Fixed half of a padlock hasp on the inner face of a robot cell's door. A swinging blade comes up against it and is locked to it by up to three people. Datum: the blade's pivot; x toward the hinge, y up, heights off the door.
- Two M5 screws through the 10 mm plastic door, at x −72 and 12, y 38
- Raised blade: its flange's upper face lies at y 19, from x −113 to −10, 40 high, with 9 mm holes at x −24, −48 and −72, 27 high
- Dropped by 60°, the blade's 3 mm thick heel needs a stop at x 15, y 20.3
- When the door shuts, the piece goes in beside the door frame's jamb, whose edge then lies at x −100
- A pull of 500 N at the padlocks
- Daily wash-down
- 150 a year

Both jobs, lock plate and stop, fit one angle of 3 mm 304, laser-cut with its holes and bent once. It is passivated and left bright.

The foot is 24 wide and holds the two screws. From its lower edge a flange rises to 40. The inside bend radius is 4, which sets the flange's lower face at y 19, flat against the blade's, so a shackle passes only 6 mm of steel. Three 9 mm holes match the blade's.

The piece runs from x −88 to 28. The left end stays 12 short of the jamb. The right end reaches past x 15, so the dropped blade's heel lands on the outside of the bend.

The worst pull is 500 N on one padlock at the outer hole, 16 from the end. Spreading at 45°, it loads about 16 + 27 = 43 mm of the flange's foot, a section of 43 × 3² / 6 = 64.5 mm³. That bends with 500 × 27 / 64.5 = 209 MPa, which is about the yield of 304 (210 MPa). The flange holds, since a flat section carries 1.5 times its first yield before it folds, but it has no margin against a slight lasting bend.

The part in build123d (millimetres):

```python
"""Lockout staple. Here y = 0 is the line of its screws, 38 above the blade's pivot."""

import math
from collections import namedtuple
from build123d import *

Holes = namedtuple("Holes", "places d depth kind pitch", defaults=("through", 0))  # kind: through, blind, seat, bore, tap, tap through, ream, ream through


def cos(angle):
    return math.cos(math.radians(angle))


def on_top(z, points=((0, 0),)):
    return [Pos(x, y, z) for x, y in points]


BEAM = (100, 150, 4)
RAIL = (50, 40, 3)
BEAM_Z = 1550
RAIL_Z = 120
DOOR = (-182, 553)
SILL_Z = RAIL_Z + RAIL[0]
MULLION_L = BEAM_Z + BEAM[1] - SILL_Z - RAIL[0]
DOOR_T = 10
DOOR_GAP = 4
HINGE_KNUCKLE = (6, 50)
HINGE_SCREW_U = 18
HINGE_U = DOOR[0] + HINGE_KNUCKLE[0] / 2
DOOR_SCREW_Z = (60, 310, 545, 775, 1060, 1170, 1410)
DOOR_EDGES = (HINGE_U + 4.5, DOOR[1] - DOOR_GAP)
DOOR_BUFFER_AT = (DOOR[1] - 30, 1405)
HANDLE = (120, 45)
HANDLE_Z = 900
HANDLE_R = DOOR_EDGES[1] - 55 - HINGE_U
LATCH_Z = 1040
BAIL_REACH = 19.5
CATCH_U = DOOR[1] + 3
LATCH_STUDS = (-12, -28)
GUARD_SWITCH_SCREWS = [(0, -11), (0, 11)]
GUARD_U = 460
ACTUATOR_Z = MULLION_L - 24
LATCH_U = CATCH_U - BAIL_REACH
Angle = namedtuple("Angle", "edge span height holes", defaults=((),))  # a flange that is bent up from the edge at that y, between two x, with padlock holes
ANGLE_T, ANGLE_R, ANGLE_W, ANGLE_CORNER = 3, 4, 24, 4  # the fittings on the door's inner face, each with x toward the hinge and y up
ESCAPE_ARM = 24
ESCAPE_REST = -5
ESCAPE_U = LATCH_U + LATCH_STUDS[1] - ESCAPE_ARM / cos(ESCAPE_REST)
LOCKOUT_U = DOOR_EDGES[1] - 96
LOCKOUT_Z = 1250
PADLOCK_D, PADLOCK_Z, PADLOCKS = 9, 27, [-24 * k for k in (1, 2, 3)]
STAPLE = Angle(-ANGLE_W / 2, (-88, 28), 40, PADLOCKS)
STAPLE_Y, STAPLE_SCREWS = ANGLE_W + 2 * (ANGLE_R + ANGLE_T), [(-72, 0), (12, 0)]
DOOR_FIXINGS = {
    "hinge": [(HINGE_U + HINGE_SCREW_U, z) for z in DOOR_SCREW_Z],
    "handle": [(HINGE_U + HANDLE_R, HANDLE_Z + side * HANDLE[0] / 2) for side in (-1, 1)],
    "pivots": [(ESCAPE_U, LATCH_Z), (LOCKOUT_U, LOCKOUT_Z)],
    "staple": [(LOCKOUT_U - x, LOCKOUT_Z + STAPLE_Y + y) for x, y in STAPLE_SCREWS],
    "buffer": [DOOR_BUFFER_AT],
}
DOOR_HOLES = {
    "screw holes": Holes(on_top(DOOR_T, sum(DOOR_FIXINGS.values(), [])), 5.5, DOOR_T),
    "actuator threads": Holes(on_top(DOOR_T, [(GUARD_U + u, ACTUATOR_Z) for _, u in GUARD_SWITCH_SCREWS]), 4, DOOR_T, "tap through"),
}


def flange_face(angle):
    """The flat of a flange, with y from the end of its bend."""
    (start, end), bend = angle.span, ANGLE_R + ANGLE_T
    with BuildSketch() as face:
        Polygon((start, 0), (end, 0), (end, angle.height - bend), (start, angle.height - bend), align=None)
        fillet(face.vertices().group_by(Axis.Y)[-1], ANGLE_CORNER)
        for x in angle.holes:
            with Locations((x, PADLOCK_Z - bend)):
                Circle(PADLOCK_D / 2, mode=Mode.SUBTRACT)
    return face.sketch


def lockout_staple_foot():
    start, end = STAPLE.span
    with BuildSketch() as foot:
        with Locations(((start + end) / 2, 0)):
            Rectangle(end - start, ANGLE_W)
        fillet(foot.vertices().group_by(Axis.Y)[-1], ANGLE_CORNER)
        with Locations(*STAPLE_SCREWS):
            Circle(DOOR_HOLES["screw holes"].d / 2, mode=Mode.SUBTRACT)
    return foot.sketch


foot = lockout_staple_foot()
angle = STAPLE

(start, end), bend, side = angle.span, ANGLE_R + ANGLE_T, math.copysign(1, angle.edge)
with BuildPart() as piece:
    extrude(foot, ANGLE_T, dir=(0, 0, 1))
    with BuildSketch(Plane.YZ.offset(start)):
        with Locations((angle.edge, bend)):
            Circle(bend)
            Circle(ANGLE_R, mode=Mode.SUBTRACT)
            Rectangle(bend, bend, align=(Align.MIN if side > 0 else Align.MAX, Align.MAX), mode=Mode.INTERSECT)
    extrude(amount=end - start)
    extrude(Pos(0, angle.edge + side * ANGLE_R, bend) * Rot(90, 0, 0) * flange_face(angle), ANGLE_T, dir=(0, side, 0))

result = piece.part
```
